A ram rises through its carriage and needs a positive upper stop at its lower end. Take the ram's axis as datum, with distances to the rear.

The ram's guide way is 150 mm wide and lies from 66.5 to 76.5 mm. Its lower end, chamfered by 1.5 mm all round, has two M5 threads, 25 mm either side of centre, at 71.5 mm. The carriage's bottom plate has a tongue 116 mm wide whose front edge is at 83 mm; the stop must catch under it. If the limit switch fails, the lift pulls with up to 2,000 N. Just below, a head with two grips swings full circle round the ram, and the grips come as near as 105 mm to the axis at this height. Two a year.

The stop has to reach past 83 mm to catch the tongue and stay inside a 105 mm circle to let the grips by. A flat tab under the way's end does both. It is laser cut from 6 mm S235, drilled and painted.

It reaches back to 95.5 mm, so 12.5 mm of it lies under the tongue. There it tapers from 103 mm to 60 mm. The rear corners are cut back at a slant, which keeps every corner within about 102 mm of the axis; a square tab as wide as the way would reach 121 mm and hit the grips.

With 2,000 N in the middle of the overlap, the lever to the screws is about 18 mm. That bends the section through the two 5.5 mm holes with 45 MPa. Each M5 screw sees some 6.1 kN, since the tab prises about the front edge of the way's chamfered end, 3.5 mm from the screws. Corners are rounded by 2 mm.

The part in FreeCAD (millimetres):

```python
"""Ram tab. The upper stop of Z; its rear corners are cut back, so that the head's handles pass.

y runs to the rear from the way's front face, which lies 66.5 behind the ram's axis; z runs up from the tab's underside.
"""

import FreeCAD as App
import Part
from FreeCAD import Vector

UP = Vector(0, 0, 1)
CLEAR = {3: 3.4, 4: 4.5, 5: 5.5, 6: 6.6, 8: 9, 10: 11, 12: 13.5, 16: 17.5}
RAM_WAY_W = 150
RAM_WAY_T = 10
TAB_T, TAB_D, TAB_TONGUE, TAB_SCREWS = 6, 32, 60, (-25, 25)


def bore(shape, d, depth, along, points):
    return shape.cut([Part.makeCylinder(d / 2, depth, Vector(*p), along) for p in points])


def outline(corners):
    """A face through its corners."""
    points = [Vector(x, y, 0) for x, y in corners]
    return Part.Face(Part.makePolygon(points + points[:1]))


def mirrored(corners):
    """The whole outline from its right half."""
    return corners + [(-x, y) for x, y in corners[::-1]]


tab = outline(mirrored([(RAM_WAY_W / 2, -3), (RAM_WAY_W / 2, 3), (TAB_TONGUE / 2, TAB_D - 3)])).extrude(UP * TAB_T)
tab = tab.makeFillet(2, [e for e in tab.Edges if e.BoundBox.ZLength > TAB_T / 2])
tab = bore(tab, CLEAR[5], TAB_T, UP, [(x, RAM_WAY_T / 2, 0) for x in TAB_SCREWS])

result = tab
Part.show(result)
```
